Sixteen a year, four to a vehicle: these bolts pull the front bulkhead of a pressure hull towards the rails inside.

Datum is the bulkhead's wet face. The plate is 25 mm thick, with a 16 H8 bore. The rail's end lies 29 mm behind the datum and has an M12 × 1.5 thread, 45 mm deep. In front of the datum lie a 3 mm washer and nine disc springs, 31.5 × 16.3 mm. At half travel the whole stack is 21.9 mm high and pushes with 2.7 kN.

That spring load must not depend on how hard the bolt is tightened. In use the bulkhead moves up to 2.1 mm either way against the rail, and the load stays below 4.3 kN. The bore must stay tight against 3.0 MPa of seawater throughout.

For opening, the hull's own seals vent once the bulkhead has come 25 mm forward. The bolt must still hold it then.

A shoulder makes the spring load independent of torque. It lies 21.9 + 25 + 4 = 50.9 mm under the head and seats on the rail, which leaves the springs at half travel.

The land is 15.97 mm across and slides in the 16 mm bore. Two grooves with 13 mm floors hold 2 mm O-rings, between 7 and 17 mm behind the wet face, so both stay in the 25 mm plate when it moves by 2.1 mm.

The threaded end reaches 42 mm into the rail. Backed out 32 mm, it still reaches 10 mm in, and the bulkhead has had its 25 mm of travel.

I turn it from 316 bar, for seawater, and mill a 19 mm hexagon, wide enough to bear on the 16.3 mm spring bore. The weakest section is the 9.8 mm relief behind the shoulder. Tightened to 20 N·m, the bolt pulls about 20 / (0.2 × 0.012) = 8.3 kN, which is 110 MPa there.

The part in OpenSCAD (millimetres):

```openscad
// Tie bolt. Z = 0 is the underside of its head, and Z points forward, out of the hull; the bulkhead's wet face lies at Z = -21.9.

$fn = 96;
eps = 0.01;

PLATE = 25;  // thickness of both bulkheads
RAIL_GAP = 4;  // the rails stop short of the front bulkhead, so that the tie bolts draw all the hull's joints shut
TIE_BORE = 16;  // H8, for the tie bolts that slide in the front bulkhead
TIE_SPRINGS = 9;
TIE_SPRING_THICK = 1.75;
TIE_SPRING_CONE = 0.7;
TIE_SPRING_FITTED = TIE_SPRING_THICK + TIE_SPRING_CONE / 2;
TIE_WASHER = [17, 50, 3];  // ISO 7093 M16: bore, outside and thickness
TIE_STACK = TIE_WASHER[2] + TIE_SPRINGS * TIE_SPRING_FITTED;
TIE_LAND_R = TIE_BORE / 2 - 0.015;
TIE_LAND = TIE_STACK + PLATE + RAIL_GAP;
TIE_HEAD = 8;
TIE_FLATS = 19;
TIE_THREAD = 12;
TIE_ENGAGED = 42;
TIE_RELIEF_D = 9.8;
TIE_RELIEF = 4;
TIE_LENGTH = TIE_LAND + TIE_ENGAGED;
TIE_SEAL_BORE = 13;
TIE_GROOVES = [-TIE_STACK - 17, -TIE_STACK - 10];
TIE_GROOVE_WIDTH = 2.65;
TIE_BOLT_SECTION = [
    [0, -TIE_LENGTH],
    [TIE_THREAD / 2 - 1, -TIE_LENGTH],
    [TIE_THREAD / 2, 1 - TIE_LENGTH],
    [TIE_THREAD / 2, -TIE_LAND - TIE_RELIEF],
    [TIE_RELIEF_D / 2, -TIE_LAND - TIE_RELIEF],
    [TIE_RELIEF_D / 2, -TIE_LAND],
    [TIE_LAND_R - 0.4, -TIE_LAND],
    [TIE_LAND_R, 1.5 - TIE_LAND],
    for (z = TIE_GROOVES) each [
        [TIE_LAND_R, z],
        [TIE_SEAL_BORE / 2, z],
        [TIE_SEAL_BORE / 2, z + TIE_GROOVE_WIDTH],
        [TIE_LAND_R, z + TIE_GROOVE_WIDTH]
    ],
    [TIE_LAND_R, 0],
    [TIE_FLATS / 2 + 2, 0],
    [TIE_FLATS / 2 + 2, TIE_HEAD - 1.2],
    [TIE_FLATS / 2, TIE_HEAD],
    [0, TIE_HEAD]
];

module tie_bolt() {
    difference() {
        rotate_extrude() polygon(TIE_BOLT_SECTION);
        translate([0, 0, -eps])
            linear_extrude(TIE_HEAD + 2 * eps)
                difference() {
                    circle(TIE_FLATS);
                    circle(TIE_FLATS / 2 / cos(30), $fn = 6);
                }
    }
}

tie_bolt();
```
